At the nose of a robot's wrist, a cap must hold the outer ring of the tool flange's crossed roller bearing.

Datum is the front face of the nose housing, Ø60. A Ø47.98 pilot stands 1.3 mm proud of it, then comes a 0.2 mm shim, chosen at assembly. The bearing's split outer ring is Ø41, from 1.5 to 9.5 mm, and must be nipped by 0.02 to 0.04 mm. Twelve M3 screws on Ø54, the first at 15 degrees, pass through to the parts behind.

In front, everything turns: the flange's Ø29 neck, its Ø40 disc from 11.5 mm, and a Ø58 ring from 12.5 mm. The flange has a zero mark at 0 degrees, and the cap needs its partner.

The bearing passes on up to 56 N m of tilting moment. Spatter and dust are usual. Quantity: 1,000 a year.

The cap centres the bearing on the housing, so its two bores must be true to each other. I turn it from C45 tube and cut the 48 mm pilot bore and the 41.005 mm bearing seat in one chucking. Steel also expands with the bearing.

A lip of Ø37 reaches over the outer ring. Its face lies at 9.46 mm, 0.04 less than the bearing's front, and the shim adjusts the nip. The lip is 1.7 mm thick and ends at 11.2 mm, 0.3 short of the turning disc.

The flange for the screws is only 7.5 mm thick. The front part steps down to Ø47.5, which clears the screw heads, and these stay 2 mm behind the turning ring. At 56 N m the most loaded screw takes 4 × 56 / (12 × 0.054) = 346 N, little for an M3. A line 0.3 mm deep marks zero, and blackening protects the surface.

The part in CadQuery (millimetres):

```python
"""Bearing cap. z points forward, out of the wrist; the brief's datum, the housing's front face, lies at z = 61.5, and 0 degrees is on +x."""

import cadquery as cq

WRIST_LENGTH = 80
CLEAR = {3: 3.4, 4: 4.5, 5: 5.5, 6: 6.6, 8: 9, 10: 11, 12: 13.5}
LINE_DEPTH = 0.3
REDUCER6_D, REDUCER6_PCD, REDUCER6_COUNT = 60, 54, 12
OUTPUT_BEARING_X = 63
CROSSED_ROLLER = (25, 41, 8)
FLANGE_T = WRIST_LENGTH - OUTPUT_BEARING_X - CROSSED_ROLLER[2]
NOSE_SEAM, CAP_LIP = OUTPUT_BEARING_X - 1.5, WRIST_LENGTH - FLANGE_T - 0.04  # the lip nips the split outer ring
SEAT = OUTPUT_BEARING_X + 0.2
SHOULDER, FRONT = 69, 72.7
EDGE = 0.3

# (radius, height) along the outside, then back along the bore, the outer corners chamfered
r_flange, r_nose = REDUCER6_D / 2, 47.5 / 2
r_spigot, r_bearing, r_lip = 48 / 2, 41.005 / 2, 37 / 2
outside = [
    (r_flange - EDGE, NOSE_SEAM),
    (r_flange, NOSE_SEAM + EDGE),
    (r_flange, SHOULDER - EDGE),
    (r_flange - EDGE, SHOULDER),
    (r_nose, SHOULDER),
    (r_nose, FRONT - EDGE),
    (r_nose - EDGE, FRONT),
]
inside = [
    (r_lip + EDGE, FRONT),
    (r_lip, FRONT - EDGE),
    (r_lip, CAP_LIP + EDGE),
    (r_lip + EDGE, CAP_LIP),
    (r_bearing, CAP_LIP),
    (r_bearing, SEAT + EDGE),
    (r_bearing + EDGE, SEAT),
    (r_spigot, SEAT),
    (r_spigot, NOSE_SEAM + EDGE),
    (r_spigot + EDGE, NOSE_SEAM),
]
cap = cq.Workplane("XZ").polyline(outside + inside).close().revolve(360, (0, 0), (0, 1))

holes = (
    cq.Workplane("XY", origin=(0, 0, NOSE_SEAM - 0.5))
    .polarArray(REDUCER6_PCD / 2, 15, 360, REDUCER6_COUNT)
    .circle(CLEAR[3] / 2)
    .extrude(SHOULDER - NOSE_SEAM + 1)
)

# A groove of 90 degrees along the rim, at the zero of axis 6
above = 0.1
half = LINE_DEPTH + above
line = (
    cq.Workplane("XY", origin=(r_flange, 0, NOSE_SEAM + 3.5))
    .polyline([(-LINE_DEPTH, 0), (above, -half), (above, half)])
    .close()
    .extrude(9 / 2, both=True)
)

result = cap.cut(holes).cut(line)
```
